On each side of an ice bin, one small part guides a sliding lid, stops it when shut, and keeps a drip pan from creeping forward.

Datum: the axis of an M6 nut under a flat steel bezel; heights are from the bezel's top.
- The lid's straight edge runs front to rear, 11 mm inboard of the axis. Its sheet lies 6 to 7.2 mm up. It needs at least 1 mm of side play.
- Behind that edge the lid widens as far as the axis. When shut, the front of this ear must meet a stop 12 mm behind the axis.
- A rib under the pan starts 15 mm behind the axis, 6 to 13 mm outboard, and reaches down to 3 mm above the bezel. The pan is taken off daily. Its rear rim lies 3 mm under a splash panel, so its front is raised first, turning about the rim's top edge 207 mm behind the axis and 100 mm up, and the pan is then drawn forward.
- The screw's head is 10.5 mm wide.
- Wet, wiped daily, near food. 6,000 a year.

All three jobs can be done by a channel 24 mm long, centred on its screw, so I fold one from 1.2 mm 304 sheet.

The inner leg's face is 9.5 mm inboard, which leaves the lid 1.5 mm of play. It stands 12 mm high, 4.8 mm above the lid's sheet, so the lid cannot ride over it. Its rear end is 12 mm behind the axis, where the lid's ear strikes it.

The outer leg needs only 8 mm of height to overlap the pan's rib by 5 mm. The rib drops in 3 mm behind it. The pan cannot lift straight off, as the splash panel stops it after 3 mm, but raising its front frees it: while the rib's foot rises those 5 mm, it swings 5 × 97 / 192 = 2.5 mm forward, and so passes the leg with 0.5 mm to spare.

Between the legs are 16.2 mm, room for the screw's head clear of both bends. The blank is laser cut with one 6.6 mm hole, bent twice on the press brake at a radius of one thickness, and tumbled to take off sharp edges.

The model, in CadQuery:

```python
"""Lid tab."""

import cadquery as cq

THIN = 1.2
TAB_X = 280
TAB_L = 24
TAB_H = (12, 8)
LID = 269
LID_PLAY = 1.5

guide = LID + LID_PLAY + THIN / 2 - TAB_X
left, right = guide - THIN / 2, 8.5 + THIN / 2

# one leg guides the lid, the other holds the pan
result = (
    cq.Workplane("XZ")
    .polyline([
        (right, TAB_H[1]),
        (right, 0),
        (left, 0),
        (left, TAB_H[0]),
        (left + THIN, TAB_H[0]),
        (left + THIN, THIN),
        (right - THIN, THIN),
        (right - THIN, TAB_H[1]),
    ])
    .close()
    .extrude(TAB_L / 2, both=True)
    # inside of the bends, then outside
    .edges("|Y").filter(lambda e: abs(e.Center().z - THIN) < 0.01).fillet(THIN)
    .edges("|Y and <Z").fillet(2 * THIN)
    .faces("<Z").workplane(origin=(0, 0, 0))
    .hole(2 * 3.3)
)
```
